A robot vacuum's fan housing is an upside-down tub without a floor, and it stands on the machine's flat base. This part closes the joint. Datum: the centre of the round base, X forward.
- The housing's foot stands 1.0 above the base. Its walls are 1.8 wide: front at X -56.4, sides at Y ±45.5 back to X -100. The rear follows a radius of 142, from 175 to 202 degrees. Between X -100 and the rear, the wall on the +Y side bends at (-126, 34.1), and the one on the -Y side runs straight. A gap for the exhaust, 39 wide and open at the foot, interrupts the rear wall about 192.6 degrees.
- A partition divides intake from exhaust inside. It narrows from 1.6 at the roof to 1.2 at its foot, which is at the same height.
- Screw bosses at (-92, ±49.9) measure 6.2 at the root, with a 0.45 fillet. The base ends at radius 142.4.
- Only two screws press the housing down, so the joint must stay soft.
- Up to 1.3 kPa across it; dry, filtered air.
- 100,000 a year.

Two things need sealing: the outer wall, and the partition between suction and exhaust. A frame with a thin crooked bar would stretch as it is laid. I cut one whole sheet instead, which lines the floor under both chambers. The partition then seals wherever it lands.

The material is soft self-adhesive foam, 1.5 mm thick, squeezed to 1.0. The feet press on roughly 600 mm², so foam of 3 kPa pushes back with about 2 N, which two screws hold without bending the housing.

The outline runs 0.6 to 0.7 mm past the front and side walls, to allow for placing by hand. At the sides it cannot be more, because the fillets of the screw bosses begin at Y 46.35 and the sheet ends at 46.1. The rear arc is cut as three straight lines between points at radius 142.3, just inside the edge of the base. A steel-rule die cuts it in one stroke, with no holes and no waste to pick out.

The model, in build123d:

```python
"""Fan gasket."""

import math
from build123d import *

DRAFT = 0.6
GASKET_T = 1.5
FAN_X = -100
FAN_FRONT_X, FAN_SIDE_Y, FAN_REAR_R, FAN_REAR_ANGLES = -56.4, 45.5, 142, (175, 202)


def polar(r, angle, centre=(0, 0)):
    return centre[0] + r * math.cos(math.radians(angle)), centre[1] + r * math.sin(math.radians(angle))


def shape(points, r=0, grow=0):
    """A polygon with round corners, grown or shrunk all round."""
    turning = sum(a[0] * b[1] - a[1] * b[0] for a, b in zip(points, points[1:] + points[:1]))
    with BuildSketch() as outline:
        Polygon(*(points if turning > 0 else points[::-1]), align=None)
        if grow:
            offset(amount=grow, kind=Kind.INTERSECTION)
        if r:
            fillet(outline.vertices(), r)
    return outline.sketch


def pull(outline, z0, z1, draft=DRAFT, mode=Mode.ADD):
    """Extrudes an outline from z0 to z1; it narrows on the way by the draft."""
    return extrude(Pos(0, 0, z0) * outline, z1 - z0, taper=draft, mode=mode)


FAN_GASKET = [(FAN_FRONT_X + 0.7, -FAN_SIDE_Y - 0.6), (FAN_FRONT_X + 0.7, FAN_SIDE_Y + 0.6), (FAN_X, FAN_SIDE_Y + 0.6), (FAN_X - 26.4, 0.75 * FAN_SIDE_Y + 0.6),
              *[polar(FAN_REAR_R + 0.3, FAN_REAR_ANGLES[0] - 0.3 + 9.2 * k) for k in range(4)], (FAN_X, -FAN_SIDE_Y - 0.6)]

with BuildPart() as gasket:  # lines the floor of both chambers
    pull(shape(FAN_GASKET), 0, GASKET_T, 0)

result = gasket.part
```
